Design the piece that holds a folding rotor arm in the aircraft's centre frame, both at its hinge and when locked. We need 1,200 a year.

Datum: the hinge axis (z) at mid-height, with x out along the spread arm.
- Frame plates lie at z = ±15.5 and end at x = 37.5. They have 7 mm holes on the hinge axis and can be drilled elsewhere to suit.
- Two bronze bushes, 6.94 mm across, have 11 mm flanges whose inner faces lie at z = ±12.05.
- The arm's sleeve is 28 mm across, then threaded M30 from x = 40. It swings 60° toward −y.
- A hand nut on that thread has a nose 32.9 mm across. Locked, the nose starts at x = 40; opened, it draws back 9 mm.
- The shells round the frame leave room as far as z = ±19.4 and x = 47.9.

The locked arm takes 30 N at x = 420, upward or sideways, including the way it folds. It works outdoors.

Hinge and lock have to stay in line, so ears, web and seat are one milled piece. The bushes sit in 7 mm bores and reach into the plates, which locates it; M3 screws from both plates hold it.

The side toward −y is open. Its mouth is 28.1 mm wide for the sleeve and 30.4 for the thread, while the nose sits in a 33 mm bore from x = 40 to 47.5. The nose therefore overlaps each lip by about 1.25 mm, and can leave only along the arm.

A 30 N side load gives 30 × 420 / 43.75 = 288 N at the seat. Half of it, 17.75 mm from the arm's axis, bends a lip section 7.5 × 2.5 mm to about 330 MPa. 6061 yields at about 275 and would leave no margin, so I take 7075-T6, anodised against the weather.

The seat is 38 mm tall, which it can be because it stands beyond the plates' edge. A 4 mm pocket in the back leaves a 2 mm web and saves weight.

The seat's step lies at x = 37.7, 0.2 mm clear of the plates' edge. The bushes have only 0.03 mm of play to each side, so with no gap there, a plate cut 0.1 mm long would keep them out of their holes.

CAD program (build123d, mm):

```python
"""Lock jaw."""

import math
from build123d import *

PLATE_T, PLATE_GAP = 2, 31
PLATE_IN, PLATE_OUT = PLATE_GAP / 2, PLATE_GAP / 2 + PLATE_T
ROOT_D = 28
ROOT_FLAT = 12
THREAD_D = 30
THREAD_FROM = 40
NUT_FROM = THREAD_FROM
NUT_NOSE_D = 33
JAW_FROM, JAW_STEP, JAW_END, JAW_HALF, JAW_OPEN, JAW_BACK = 28, 37.7, 47.5, 19, -10, 21.5      # the step clears the plates' edge by 0.2: the bushes alone locate the jaw
JAW_WEB, JAW_CORNER, JAW_POCKET, JAW_POCKET_DEEP = 15.5, 5.2, (1, 29, -13, 13), 4
JAW_SCREWS, JAW_TAP = [(-3, 18.5), (32.5, 18.5)], 9
BUSH_D = 7
BUSH_FLANGE_T = 0.8
BUSH_FACE = ROOT_FLAT + 0.05
EAR_R, EAR_Z = 6.5, BUSH_FACE + BUSH_FLANGE_T


def discs(plane, d, *spots):
    with BuildSketch(plane) as sketch:
        with Locations(*(spots or [(0, 0)])):
            Circle(d / 2)
    return sketch.sketch


def oblong(plane, x0, x1, y0, y1, r=0):
    with BuildSketch(plane) as sketch:
        with Locations(((x0 + x1) / 2, (y0 + y1) / 2)):
            if r:
                RectangleRounded(abs(x1 - x0), abs(y1 - y0), r)
            else:
                Rectangle(abs(x1 - x0), abs(y1 - y0))
    return sketch.sketch


def level(z):
    return Plane.XY.offset(z)


def across(y):
    """The plane at y that faces -y: its sketch axes are x and z."""
    return Plane.XZ.offset(-y)


def along(x):
    """The plane at x that faces +x: its sketch axes are y and z."""
    return Plane.YZ.offset(x)


JAW_MOUTHS = ((JAW_FROM - JAW_CORNER, ROOT_D + 0.1), (JAW_STEP + 1, THREAD_D + 0.4))      # where each begins, and its width

with BuildPart() as jaw:
    with BuildSketch(level(-PLATE_IN)) as plan:
        Polygon((EAR_R, 0), (EAR_R, EAR_R), (JAW_FROM, EAR_R), (JAW_FROM, JAW_OPEN), (JAW_STEP, JAW_OPEN), (JAW_STEP, JAW_BACK), (-EAR_R, JAW_BACK), (-EAR_R, 0), align=None)
        fillet(plan.vertices().filter_by_position(Axis.Y, EAR_R - 0.1, EAR_R + 0.1), 4.2)
        Circle(EAR_R)
        Circle(BUSH_D / 2, mode=Mode.SUBTRACT)
    extrude(amount=PLATE_GAP)
    extrude(oblong(along(JAW_STEP), JAW_OPEN, JAW_BACK, -JAW_HALF, JAW_HALF), JAW_END - JAW_STEP)
    chamfer(jaw.edges().filter_by(Axis.X).filter_by(lambda e: abs(e.center().Z) > PLATE_OUT and e.center().Y > 0), 3)
    extrude(oblong(across(JAW_WEB), -2 * EAR_R, JAW_FROM, -EAR_Z, EAR_Z, JAW_CORNER), JAW_WEB - JAW_OPEN, mode=Mode.SUBTRACT)
    extrude(oblong(across(JAW_BACK), *JAW_POCKET, 4.2), JAW_POCKET_DEEP, mode=Mode.SUBTRACT)
    for start, width in JAW_MOUTHS:
        with BuildSketch(along(start)):
            with Locations((JAW_OPEN, 0)):
                SlotCenterToCenter(-2 * JAW_OPEN, width)
        extrude(amount=JAW_END - start, mode=Mode.SUBTRACT)
    extrude(discs(along(NUT_FROM), NUT_NOSE_D), JAW_END - NUT_FROM, mode=Mode.SUBTRACT)
    for z in (PLATE_IN, -PLATE_IN):
        extrude(discs(level(z), 3, *JAW_SCREWS), math.copysign(JAW_TAP, -z), mode=Mode.SUBTRACT)

result = jaw.part
```
